- Gives a motor's rotor metal to remove for balancing, one piece at each end of its magnet core. 10,000 a year.
- Sits on a 32.04 mm shaft seat, clamped between the core and a 40 mm collar at one end, a 45 mm nut at the other.
- A key 10 wide, its top 19 from the shaft's axis, is already fitted when the first one slides on. The key ends short of both final places.
- Magnets end 0.25 mm from it, between radius 34 and 37.5; it must not short their field.
- The rotor later passes through a 77 mm bore.
- 2,000 rpm.

Steel beside the magnets would bridge their poles, so the disc is aluminium. It is flat, and a progressive die stamps it from 3 mm 5052-H32.

At 74 mm across it backs most of the magnets' ends and clears the 77 bore by 1.5 mm all round. Outside the nut a ring from radius 22.5 to 37 stays free for drilling. The core and the brittle magnets lie right behind that ring, so the holes are cut with a flat-ended cutter and stop 2.5 mm deep. An 8 mm hole of that depth at radius 30 removes 0.34 g, or 10 g mm.

The bore is 32.2, free on the shaft, because the clamping holds the disc. Its notch, 10.04 wide and reaching 19.3 from the axis, only lets it pass over the fitted key. The rear disc could do without the notch, but one shape serves both ends.

The part in build123d (millimetres):

```python
"""Balancing disc."""

from build123d import *

STACK_Z, STACK_L = 67, 150
END_D = 24
BRAKE_BORE = 28
CORE_BORE = 32
KEYS = {"end": (8, 7, 40, 4, END_D, -25), "brake": (8, 7, 20, 4, BRAKE_BORE, 44), "core": (10, 8, 140, 5, CORE_BORE, STACK_Z + STACK_L / 2)}
KEY_ROOM = 3.3
KEY_PLAY = 0.04
DISC_D, DISC_T, DISC_PLAY = 74, 3, 0.2


def keyed_bore(name, play=0):
    width, shaft = KEYS[name][0], KEYS[name][4]
    with BuildSketch() as bore:
        Circle((shaft + play) / 2)
        Rectangle(shaft / 2 + KEY_ROOM, width + KEY_PLAY, align=(Align.MIN, Align.CENTER))
    return bore.sketch


with BuildPart() as disc:
    with BuildSketch():
        Circle(DISC_D / 2)
        add(keyed_bore("core", DISC_PLAY), mode=Mode.SUBTRACT)
    extrude(amount=DISC_T)

result = disc.part
```
